The moving half of a dough-bait press swings from shut to 87° open on a 2 mm pin, which the fixed half holds in cheeks of radius 12.5 mm, 15 apart and 2 thick. In mm from the pin axis, x toward the bait form and z negative toward the back, it stops open on a 1.8 thick edge at x −4, radius 10.7 to 12.5; houses a spring coil 7 across, y −1 to 4.2, up to 5.3 from the axis; bears its 0.7 wire leg at x 23, z −9.4; is centred by a 3.6 round post at x 49.5, reaching z −4.5; and seats a form plate 26.9 wide, 2 thick, x 58.2 to 85.9, top at z −1.2, back reaching −6, rebated 9.4 long each side at x 71. Pinches, and misuse in opening, reach 50 N over the form; 100,000 a year, used wet.

Misuse decides the hinge end: 50 N at 71 mm against a stop about 10.9 mm from the axis puts 330 N on heel and pin. Two inner cheeks, 2.3 mm thick and 14.2 mm over their faces, carry it between the fixed cheeks. With their bosses each hole is about 2.9 mm long, so 165 N gives 28 MPa. Broad blends lead the cheeks into the walls, because the neck has little margin in ABS.

The holes are 2.15 mm, free on the pin. Low thrust bosses, 14.7 mm over their faces, limit end float to 0.15 mm a side, 0.3 mm in all, or less. The back wraps round the coil as a shroud, and a flat heel at x = −4 mm meets the stop.

Beyond the hinge it is a ribbed channel, injection moulded with slides for the pin holes. The post's socket is 3.9 mm wide, flared at its mouth, and open toward the pin because the post enters on an arc. A ledge and two low barbs hold the form plate.

The part in FreeCAD (millimetres):

```python
"""Upper arm."""

import FreeCAD as App
import Part
from FreeCAD import Vector
from math import cos, radians, sin, sqrt, tan

LENGTH, HEAD_W, ARM_W, CHEEK_R = 100, 30, 19, 12.5
REACH = LENGTH - CHEEK_R
SIDE_WALL, HEAD_WALL, CROSS_WALL = 2, 1.6, 1.2
BACK_WALL = 1.8
DRAFT, EDGE_R, INSIDE_R = 1, 1, 0.5
RIM_Z = -1.2
BACK_SLOPE = 2.5
NECK_X, NECK_R, SHOULDER_X, SHOULDER_R, NOSE_BOW, NOSE_R = 53.5, 16, 61.5, 9, 2.5, 8.5
POCKET_X, POCKET_R = 58.2, 5
LEDGE = 0.9  # seat of the insert
BARB_X, BARB_L, BARB_H = 71, 9, 0.25
BARB_T = 0.5
RIB_XS, RIB_H, RIB_T, RIB_R = (25.5, 37.5), 9, 1, 0.4  # rib heights count from the back
LOW_RIB_X, LOW_RIB_H, NOTCH_W, NOTCH_DEPTH, NOTCH_R = 14.5, 6.5, 2.4, 2.5, 0.3
POST_X = 49.5
SOCKET_X, SOCKET_L, SOCKET_W, SOCKET_R, SOCKET_GAP, PRONG_R = 50.5, 5.8, 7.8, 2, 3.9, 0.7
FLARE_DEPTH, FLARE_ANGLE = 0.7, 30  # leads the post into the socket
DIMPLE_D, DIMPLE_DEPTH, DIMPLE_PITCH = 1, 0.6, 6
PLAY = 0.4
KNUCKLE_R, KNUCKLE_W = CHEEK_R - BACK_WALL - PLAY, ARM_W - 2 * (SIDE_WALL + PLAY)
KNUCKLE_X, KNUCKLE_WALL, KNUCKLE_EDGE_R, WALL_END_X = 16.5, 2.3, 0.8, 6
STEP_R, NECK_ROOT_R = 2.4, 6
HEEL_X = -4  # opening stop
SHROUD_X, SHROUD_TOP, SHROUD_LEAN, SHROUD_R = -8.1, 4.2, 0.3, 11
BOSS_D = 5.5
BOSS_R = 0.5
INNER_BOSS_H = 0.4
THRUST_D, END_FLOAT = 4.5, 0.15  # a low boss outside each inner cheek runs on the outer cheek
PIN_D = 2
HOLE_D = PIN_D + 0.15
PLATE_T = 2
FAR = 30  # reaches past an arm's depth or width


def back_z(x, inset=0):
    """Height of an arm's back, which is tangent to the cheeks, or of its floor."""
    return x * tan(radians(BACK_SLOPE)) - (CHEEK_R - inset) / cos(radians(BACK_SLOPE))


def across(points, width):
    """A prism along the pin, centred on the arm, from the x and z of its corners."""
    corners = [Vector(x, width / 2, z) for x, z in points]
    outline = Part.makePolygon([*corners, corners[0]])
    return Part.Face(outline).extrude(Vector(0, -width, 0))


def both_sides(shape):
    """A shape and its mirror image on the other side of the arm."""
    return Part.makeCompound([shape, shape.mirror(Vector(0, 0, 0), Vector(0, 1, 0))])


def slot(start, end, side):
    """The outline of a slot, from the centres of its ends and the offset to one side."""
    tip = (end - start).normalize() * side.Length
    return Part.Wire([
        Part.LineSegment(start + side, end + side).toShape(),
        Part.Arc(end + side, end + tip, end - side).toShape(),
        Part.LineSegment(end - side, start - side).toShape(),
        Part.Arc(start - side, start - tip, start + side).toShape(),
    ])


def rounded(outline, corners):
    """A closed wire with its corners rounded, from the x and the radius of each pair of corners."""
    plate = Part.Face(outline).extrude(Vector(0, 0, -1))
    for x, r in corners:
        upright = [e for e in plate.Edges if abs(e.CenterOfMass.z + 0.5) < 0.1]
        plate = plate.makeFillet(r, [e for e in upright if abs(e.CenterOfMass.x - x) < 0.1])
    return max(plate.Faces, key=lambda f: f.CenterOfMass.z).OuterWire


def plan(side, radii, inset):
    """A symmetric outline that ends in the head's nose, from the corners of one side and their radii."""
    side = [*side, (REACH - NOSE_BOW, HEAD_W / 2)]
    points = [Vector(x, y, 0) for x, y in [*side[::-1], *[(x, -y) for x, y in side]]]
    nose = Part.Arc(points[-1], Vector(REACH, 0, 0), points[0]).toShape()
    outline = Part.Wire([*Part.makePolygon(points).Edges, nose])
    corners = [(x, r) for (x, _), r in zip(side, (*radii, NOSE_R))]
    return rounded(outline, corners).makeOffset2D(-inset).Wires[0]


def arm_plan(inset):
    """An arm seen from its open side: channel, neck and head."""
    side = [(-FAR, ARM_W / 2), (NECK_X, ARM_W / 2), (SHOULDER_X, HEAD_W / 2)]
    return plan(side, (ARM_W / 3, NECK_R, SHOULDER_R), inset)


def pocket_plan(inset):
    """The pocket of a head, one wall inside its outline."""
    return plan([(POCKET_X - HEAD_WALL, HEAD_W / 2)], [POCKET_R + HEAD_WALL], HEAD_WALL + inset)


def barbs():
    """The two low catches of a pocket. Their undersides slope at 45 degrees, to wedge the insert on to its ledge and strip off the core."""
    origin = Vector(BARB_X - BARB_L / 2, HEAD_W / 2 - HEAD_WALL, RIM_Z)
    points = [(-BARB_H, 0), (-BARB_H, -BARB_T), (BARB_H, -BARB_T - 2 * BARB_H), (BARB_H, 0)]
    corners = [origin + Vector(0, y, z) for y, z in points]
    outline = Part.makePolygon([*corners, corners[0]])
    return both_sides(Part.Face(outline).extrude(Vector(BARB_L, 0, 0)))


def drafted(outline, inset):
    """A tall prism that is outline(inset) at z = 0 and narrows toward the back."""
    top = CHEEK_R + 3
    lean = top * tan(radians(DRAFT))
    sections = [
        outline(inset - lean).translated(Vector(0, 0, top)),
        outline(inset + lean).translated(Vector(0, 0, -top)),
    ]
    return Part.makeLoft(sections, True)


def side_view(inset, top):
    """An arm seen along the pin, from its sloping back up to top, as a wide prism."""
    return across(
        [
            (WALL_END_X, back_z(WALL_END_X, inset)),
            (LENGTH, back_z(LENGTH, inset)),
            (LENGTH, top),
            (WALL_END_X, top),
        ],
        2 * FAR,
    )


def arm_outside():
    """The solid outer form of an arm, with its edges rounded."""
    arm = side_view(0, RIM_Z).common(drafted(arm_plan, 0))
    back = min(arm.Faces, key=lambda f: f.CenterOfMass.z)
    rim = max(arm.Faces, key=lambda f: f.CenterOfMass.z)
    edges = [e for e in back.Edges + rim.Edges if e.CenterOfMass.x > WALL_END_X + 0.01]
    return arm.makeFillet(EDGE_R, edges)


def channel(start, end, wall=SIDE_WALL):
    """The room between an arm's side walls."""
    start, end = start / cos(radians(DRAFT)), end / cos(radians(DRAFT))
    lean = FAR * tan(radians(DRAFT))
    length = across(
        [(start + lean, -FAR), (end - lean, -FAR), (end + lean, FAR), (start - lean, FAR)],
        2 * FAR,
    )
    return drafted(arm_plan, wall).common(length)


def floored(room):
    """A room cut off at the arm's floor, with the edges of the floor rounded."""
    room = room.common(side_view(BACK_WALL, 0))
    floor = min(room.Faces, key=lambda f: f.CenterOfMass.z)
    return room.makeFillet(INSIDE_R, floor.Edges)


def arm_room():
    """The hollow of the channel, from the knuckle to the cross wall, and the head's pocket with its ledge and barbs."""
    room = channel(KNUCKLE_X, POCKET_X - CROSS_WALL)
    step = min(room.Faces, key=lambda f: f.CenterOfMass.x)
    room = room.makeFillet(STEP_R, [e for e in step.Edges if abs(e.CenterOfMass.y) > 1])
    seat = Part.Face(pocket_plan(0).translated(Vector(0, 0, RIM_Z))).extrude(Vector(0, 0, -PLATE_T))
    pocket = floored(drafted(pocket_plan, LEDGE)).fuse(seat).cut(barbs())
    return Part.makeCompound([floored(room), pocket])


def ribs():
    """Two tall cross ribs, and a low one with a notch that guides the spring's leg."""
    part = []
    width = ARM_W - SIDE_WALL
    for x, high in ((LOW_RIB_X, LOW_RIB_H), *((x, RIB_H) for x in RIB_XS)):
        top, root = back_z(x) + high, back_z(x) + 0.75 * BACK_WALL
        root_t = RIB_T + 2 * (top - root) * tan(radians(DRAFT / 2))
        rib = across(
            [
                (x - root_t / 2, root),
                (x + root_t / 2, root),
                (x + RIB_T / 2, top),
                (x - RIB_T / 2, top),
            ],
            width,
        )
        long_edges = [e for e in rib.Edges if abs(e.CenterOfMass.y) < 0.1]
        part.append(rib.makeFillet(RIB_R, [e for e in long_edges if e.CenterOfMass.z > top - 0.01]))
    notch = Part.makeBox(
        2 * RIB_T,
        NOTCH_W,
        2 * NOTCH_DEPTH,
        Vector(LOW_RIB_X - RIB_T, -NOTCH_W / 2, back_z(LOW_RIB_X) + LOW_RIB_H - NOTCH_DEPTH),
    )
    notch = notch.makeFillet(
        NOTCH_R, [e for e in notch.Edges if abs(e.CenterOfMass.x - LOW_RIB_X) < 0.1]
    )
    return Part.makeCompound(part).cut(notch)


def knuckle():
    """The solid round end of the upper arm: inner cheeks, shroud and heel."""

    def at(x, z):
        return Vector(x, KNUCKLE_W / 2, z)

    slope = radians(BACK_SLOPE)
    # centre of the round between the knuckle and the rim
    root_z = RIM_Z + NECK_ROOT_R
    root_x = sqrt((KNUCKLE_R + NECK_ROOT_R) ** 2 - root_z**2)
    share = KNUCKLE_R / (KNUCKLE_R + NECK_ROOT_R)
    root = at(root_x, root_z)

    heel = at(HEEL_X, -sqrt(CHEEK_R**2 - HEEL_X**2))
    back = at(CHEEK_R * sin(slope), -CHEEK_R * cos(slope))
    rim = at(root_x, RIM_Z)
    neck = at(share * root_x, share * root_z)
    neck_middle = root + ((rim - root) + (neck - root)).normalize() * NECK_ROOT_R
    heel_top = at(HEEL_X, -sqrt(KNUCKLE_R**2 - HEEL_X**2))
    outline = Part.Wire([
        Part.Arc(heel, at(0, -CHEEK_R), back).toShape(),
        *Part.makePolygon([back, at(KNUCKLE_X, back_z(KNUCKLE_X)), at(KNUCKLE_X, RIM_Z), rim]).Edges,
        Part.Arc(rim, neck_middle, neck).toShape(),
        Part.Arc(neck, at(-KNUCKLE_R, 0), heel_top).toShape(),
        Part.LineSegment(heel_top, heel).toShape(),
    ])
    part = Part.Face(outline).extrude(Vector(0, -KNUCKLE_W, 0))
    edges = [
        e
        for e in part.Edges
        if isinstance(e.Curve, Part.Circle) and abs(e.Curve.Radius - KNUCKLE_R) < 0.01
    ]
    part = part.makeFillet(KNUCKLE_EDGE_R, edges)
    thrust_w = ARM_W - 2 * (SIDE_WALL + END_FLOAT)
    thrust = Part.makeCylinder(THRUST_D / 2, thrust_w, Vector(0, -thrust_w / 2, 0), Vector(0, 1, 0))
    return part.fuse(thrust)


def spring_room():
    """The hollow between the inner cheeks."""
    room = across(
        [
            (SHROUD_X, back_z(SHROUD_X, BACK_WALL)),
            (NECK_X, back_z(NECK_X, BACK_WALL)),
            (NECK_X, FAR),
            (-FAR, FAR),
            (-FAR, SHROUD_TOP),
            (SHROUD_X - SHROUD_LEAN, SHROUD_TOP),
        ],
        2 * FAR,
    )
    long_edges = [e for e in room.Edges if abs(e.CenterOfMass.y) < 0.1]
    room = room.makeFillet(SHROUD_R, [min(long_edges, key=lambda e: e.CenterOfMass.z)])
    room = room.common(
        channel(-CHEEK_R, KNUCKLE_X + 1, (ARM_W - KNUCKLE_W) / 2 + KNUCKLE_WALL)
    )
    # the inner bosses run on to the shroud, in the line of draw
    lean = radians(DRAFT)
    down, outward = Vector(0, sin(lean), -cos(lean)), Vector(0, -cos(lean), -sin(lean))
    centre = Vector(0, -(KNUCKLE_W / 2 - KNUCKLE_WALL - INNER_BOSS_H), 0)
    outline = slot(centre, centre + down * CHEEK_R, Vector(BOSS_D / 2, 0, 0))
    boss = Part.Face(outline).extrude(outward * KNUCKLE_WALL)
    end = max(boss.Faces, key=lambda f: f.CenterOfMass.y)
    boss = boss.makeFillet(BOSS_R, end.Edges)
    return room.cut(both_sides(boss))


# the side walls end short of the outer cheeks, and are rounded into the inner ones
cheek = Part.makeCylinder(
    CHEEK_R + PLAY, 2 * SIDE_WALL, Vector(0, -KNUCKLE_W / 2, 0), Vector(0, -1, 0)
)
cheek = cheek.makeFillet(KNUCKLE_EDGE_R, [max(cheek.Edges, key=lambda e: e.CenterOfMass.y)])
arm = arm_outside().cut(both_sides(cheek)).fuse(knuckle()).cut(arm_room()).cut(spring_room())
arm = arm.removeSplitter()

# inner edges of the inner cheeks
crown = Part.Vertex(0, 0, KNUCKLE_R)
arm = arm.makeFillet(
    KNUCKLE_EDGE_R, sorted(arm.Edges, key=lambda e: e.distToShape(crown)[0])[:2]
)
arm = arm.fuse(ribs())

# guide socket, open toward the hinge and flared at its mouth
slot_end = POST_X + PLAY / 2
socket_points = [
    Vector(slot_end, -SOCKET_GAP / 2, 0),
    Vector(SOCKET_X - SOCKET_L / 2, -SOCKET_GAP / 2, 0),
    Vector(SOCKET_X - SOCKET_L / 2, -SOCKET_W / 2, 0),
    Vector(SOCKET_X + SOCKET_L / 2, -SOCKET_W / 2, 0),
    Vector(SOCKET_X + SOCKET_L / 2, SOCKET_W / 2, 0),
    Vector(SOCKET_X - SOCKET_L / 2, SOCKET_W / 2, 0),
    Vector(SOCKET_X - SOCKET_L / 2, SOCKET_GAP / 2, 0),
    Vector(slot_end, SOCKET_GAP / 2, 0),
]
slot_round = Part.Arc(
    socket_points[-1], Vector(slot_end + SOCKET_GAP / 2, 0, 0), socket_points[0]
).toShape()
socket_outline = Part.Wire([*Part.makePolygon(socket_points).Edges, slot_round])
socket_outline = rounded(
    socket_outline, [(SOCKET_X + SOCKET_L / 2, SOCKET_R), (SOCKET_X - SOCKET_L / 2, PRONG_R)]
)
socket_root = back_z(POST_X, BACK_WALL / 2)
socket_spread = (RIM_Z - socket_root) * tan(radians(DRAFT / 2))
socket = Part.makeLoft(
    [
        socket_outline.translated(Vector(0, 0, RIM_Z)),
        socket_outline.makeOffset2D(socket_spread).Wires[0].translated(Vector(0, 0, socket_root)),
    ],
    True,
)
flare_w = SOCKET_GAP + 2 * FLARE_DEPTH * tan(radians(FLARE_ANGLE))
flare_sections = []
for depth in (0, 2 * FLARE_DEPTH):
    flare_r = flare_w / 2 - depth * tan(radians(FLARE_ANGLE))
    flare_sections.append(
        slot(
            Vector(slot_end - SOCKET_L, 0, RIM_Z - depth),
            Vector(slot_end, 0, RIM_Z - depth),
            Vector(0, flare_r, 0),
        )
    )
flare = Part.makeLoft(flare_sections, True)
arm = arm.fuse(socket).cut(flare)
for y in (-DIMPLE_PITCH / 2, DIMPLE_PITCH / 2):
    arm = arm.cut(
        Part.makeCylinder(DIMPLE_D / 2, DIMPLE_DEPTH, Vector(SOCKET_X, y, RIM_Z - DIMPLE_DEPTH))
    )
arm = arm.cut(Part.makeCylinder(HOLE_D / 2, FAR, Vector(0, -FAR / 2, 0), Vector(0, 1, 0)))

result = arm
Part.show(result)
```
